A wing half slides by hand into a box in the aircraft's middle with only 0.4 mm of play, and its spar needs a guide at the leading end. The spar is sawn aluminium box section, 80 x 100 mm outside with 3 mm walls and 6 mm outer corner radius. The box is 80.4 x 100.4 mm inside. A cable loom, up to 32 mm thick, leaves through the spar's open end and must not chafe on the sawn edge. The box wall's cable hole begins 11 mm beyond the spar's end and must stay clear. Twenty a year, for outdoor use.

With 0.2 mm a side, a square-cut spar would catch on the box's edge. The plug therefore starts at the spar's full 80 x 100 mm and tapers over 6 mm to 73.8 x 93.8 mm. That gives 3.1 mm of lead on each side, and leaves 5 mm before the cable hole.

A spigot reaches 12 mm into the spar with 0.1 mm round it for adhesive. It needs no screw, whose head would foul the box.

The middle stays open at 69.8 x 89.8 mm, so the loom passes easily, lugs and plugs included. The collar covers the sawn edge all round, and the loom touches nylon instead of metal.

Sintered PA12 slides well on aluminium and is tough enough for knocks at fitting. At twenty a year a mould for this tapered ring would not pay.

CAD program (FreeCAD, mm):

```python
"""Wing root plug. Its nose leads the spar into the centre box, and it keeps the loom off the sawn edge."""

import FreeCAD as App
import Part
from FreeCAD import Vector

BOND = 0.1  # glue line on metal
SPAR = (80, 100, 3, 6)
w, h, wall, r = SPAR


def rounded_rectangle(width, height, radius, z=0):
    x, y = width / 2, height / 2
    cx, cy = x - radius, y - radius
    up = Vector(0, 0, 1)
    return Part.Wire([
        Part.makeLine(Vector(x, -cy, z), Vector(x, cy, z)),
        Part.makeCircle(radius, Vector(cx, cy, z), up, 0, 90),
        Part.makeLine(Vector(cx, y, z), Vector(-cx, y, z)),
        Part.makeCircle(radius, Vector(-cx, cy, z), up, 90, 180),
        Part.makeLine(Vector(-x, cy, z), Vector(-x, -cy, z)),
        Part.makeCircle(radius, Vector(-cx, -cy, z), up, 180, 270),
        Part.makeLine(Vector(-cx, -y, z), Vector(cx, -y, z)),
        Part.makeCircle(radius, Vector(cx, -cy, z), up, 270, 360),
    ])


inset = 2 * (wall + BOND)
sections = [rounded_rectangle(w - less, h - less, r, z) for z, less in ((0, 0), (6, inset))]
plug = Part.makeLoft(sections, True, False)

nose = Part.Face(rounded_rectangle(w - inset, h - inset, r - wall)).extrude(Vector(0, 0, -12))
plug = plug.fuse(nose).removeSplitter()

bore = Part.Face(rounded_rectangle(w - inset - 4, h - inset - 4, r - wall, -12)).extrude(Vector(0, 0, 24))
plug = plug.cut(bore).removeSplitter()

result = plug
Part.show(result)
```
